Two mirrored plates, riveted back to back, form the moving jaw of crimping pliers; 50,000 of the upper one are needed a year. Take the jaw pivot as origin, x toward the handles, y toward the fixed jaw and z up from the plane where the two plates meet. The pair turns on a 6.89 mm pin at (0, 0) between frame plates whose inner faces are at z = ±2.95 and which reach 9 mm forward of the pin. A 5.89 mm pin at (27.8, −28) drives it. At the end of the stroke the heel of the toggle's link stops against the jaw's rim, 7.5 mm from the centre of this pin. Rivets of 4 mm pass at (0.3, −21.3) and (17.4, −15). The plates' noses hold a 5.7 mm die flange. The round-cornered die rests on their edges at y = −6.7, from x = −48 to −13.3, with an M4 screw passing at (−31.8, −12.15). It presses on this plate with 2.5 kN at x = −25, for 50,000 strokes. After opening 17.2° the jaw must meet a 4.89 mm stud at (5.4, 13).

The plate has to lie against its partner at the pivot and outside the flange at the nose. I blank it from soft-annealed 2.8 mm C45, coin a step of 2.95 mm into it, and then harden it to 44 HRC. That avoids milling a slot.

The step has little room. It starts 8.8 mm from the pivot, just where the frame plates end, and is level again at 13.7 mm. It therefore slopes at 60°, with 1.4 mm inner radii. Over the die's last 0.4 mm the slot narrows slightly, but still clears the flange.

The throat crosses this step. Plain bending there gives 2500 × 14 / 196 = 179 MPa, but the bends and the notch raise it to an estimated 810 MPa, so life is limited and must be tested. A 4 mm throat radius, on a slant that puts the notch between the two bends, keeps it down. The eye has 1.5 mm more metal above the pivot pin, where the crimp pulls. A shoulder behind it meets the stud.

The model, in OpenSCAD:

```openscad
// Upper jaw plate.

$fn = 96;

PLATE = 2.8;  // cold-rolled strip, within 0.06
GAP = 5.9;  // between the frame plates; takes the flange of a die, and leaves the jaw 0.18 at its thickest
FACE = GAP / 2 + PLATE;
PLAY = 0.11;
// pivots: frame to jaw, jaw to handle, handle to link, link to frame
A = [0, 0];
B = [27.8, -28];
C = [40, -16];
D = [47.3, 5.7];
THROW = polar(0.35, 130);  // of the eccentric pin at D that adjusts the jaw, at its working setting
E = D + THROW;
OPEN = 68;
MAIN_PIN = 7;
PIN = 6;
EYE_A = 9;
EYE_B = 7.5;
JAW_CROWN = 1.5;  // more metal over the main pin, where the crimp pulls on the jaw's eye
WINDOW = 13.6;
NOSE = -48;
DIE_SCREW_AT = -31.8;
DIE_SCREW_PITCH = 24.5;
NIP = 0.1;  // the bare seats stand so much closer: dies press the jaw back through the main pin's play
JAW_SEAT = NIP - WINDOW / 2;
DIE_SCREWS = [[DIE_SCREW_AT, DIE_SCREW_PITCH / 2], [DIE_SCREW_AT, NIP - DIE_SCREW_PITCH / 2]];
DIE_SCREW_HOLE = 4.5;
// coined short, between the frame's eye and the end of a 35 mm die
STEP = GAP / 2;
STEP_AT = -8.8;
STEP_ANGLE = 60;
STEP_RADIUS = PLATE / 2;
// the throat slants, so that its notch lies between the two bends of the step
JAW_THROAT = -11;
JAW_THROAT_R = 4;
JAW_RIVETS = [[0.3, -21.3], [17.4, -15]];
RIVET = 4;
FLOOR = 8.9;  // the outline is extruded so far each way, well past the stepped sheet that trims it
STUD = 5;
STOP_STUD = [5.4, 13];

function polar(radius, angle) = radius * [cos(angle), sin(angle)];

function bearing(vector) = atan2(vector.y, vector.x);

function rotate(vector, angle) = polar(norm(vector), bearing(vector) + angle);

function unit(vector) = vector / norm(vector);

// The angle of the jaw, when the link has turned so far in the handle.
function pose(turn) =
    let (span = norm(C - B + rotate(E - C, turn)))
    bearing(E) - bearing(B)
        - acos((pow(norm(B), 2) + pow(norm(E), 2) - pow(span, 2)) / (2 * norm(B) * norm(E)));

JAW_OPENS = pose(OPEN);

// In an outline that runs anticlockwise: an arc about a pivot, in place of a corner.
function eye(centre, radius) = [centre, radius, radius];

// The points of a corner, rounded between its neighbours.
function rounded(before, point, after, radius) =
    radius == 0 ? [point] :
    let (
        back = unit(before - point),
        on = unit(after - point),
        half = acos(back * on) / 2,
        reach = radius / tan(half),
        centre = point + unit(back + on) * radius / sin(half),
        first = bearing(point + back * reach - centre),
        last = bearing(point + on * reach - centre),
        sweep = (last - first + 540) % 360 - 180,
        steps = max(1, ceil(abs(sweep) * $fn / 360))
    )
    [for (i = [0 : steps]) centre + polar(radius, first + sweep * i / steps)];

// A closed outline from its corners [point, radius] and eyes.
function outline(corners) =
    let (
        n = len(corners),
        spots = [for (corner = corners) corner[0]],
        eyes = [for (corner = corners) len(corner) > 2 ? corner[2] : 0],
        ways = [for (i = [0 : n - 1])
            let (next = (i + 1) % n, way = spots[next] - spots[i])
            bearing(way) - asin((eyes[next] - eyes[i]) / norm(way))],
        points = [for (i = [0 : n - 1])
            let (before = ways[(i + n - 1) % n], half = (ways[i] - before) / 2)
            spots[i] + polar(eyes[i] / cos(half), before + half - 90)]
    )
    [for (i = [0 : n - 1])
        each rounded(points[(i + n - 1) % n], points[i], points[(i + 1) % n], corners[i][1])];

SHOULDER = bearing(STOP_STUD) - JAW_OPENS;  // meets the stop stud when the jaw is open
SHOULDER_ROOT = polar((STUD - PLAY) / 2, SHOULDER - 90);
JAW = [
    [[NOSE, JAW_SEAT], 2],
    [[NOSE, -13.5], 3],
    [[-35, -22], 5],
    eye(B, EYE_B),
    [[29.9, -18], 4],
    [[29.9, -11.7], 4],
    [[18.3, -2.4], 3],
    [[18.3, 8], 2],
    [SHOULDER_ROOT + polar(17.5, SHOULDER), 1.5],
    [SHOULDER_ROOT + polar(EYE_A + 2, SHOULDER), 1.5],
    eye(A + [0, JAW_CROWN], EYE_A),
    [[-EYE_A, -1], JAW_THROAT_R],
    [[JAW_THROAT, JAW_SEAT], JAW_THROAT_R]
];

// Lies on z = 0 toward side, and steps out at the nose to the level of the frame plate.
module stepped_sheet(side) {
    slope = tan(STEP_ANGLE / 2);
    outer = STEP_RADIUS + PLATE;
    low = STEP_AT - outer * slope;
    high = low - STEP / tan(STEP_ANGLE);
    start = NOSE - 10;
    end = B.x + EYE_B + 10;
    shift = PLATE * slope;
    section = [
        [end, 0, 0], [low, 0, outer], [high, STEP, STEP_RADIUS], [start, STEP, 0],
        [start, FACE, 0], [high + shift, FACE, outer], [low + shift, PLATE, STEP_RADIUS], [end, PLATE, 0]
    ];
    rotate([90, 0, 0])
        linear_extrude(height = 100, center = true)
            polygon(outline([for (s = section) [[s[0], side * s[1]], s[2]]]));
}

side = 1;
die_hole = DIE_SCREW_HOLE;

intersection() {
    linear_extrude(height = 2 * FLOOR, center = true)
        difference() {
            polygon(outline(JAW));
            translate(A) circle(d = MAIN_PIN);
            translate(B) circle(d = PIN);
            for (rivet = JAW_RIVETS)
                translate(rivet) circle(d = RIVET);
            translate(DIE_SCREWS[1]) circle(d = die_hole);
        }
    stepped_sheet(side);
}
```
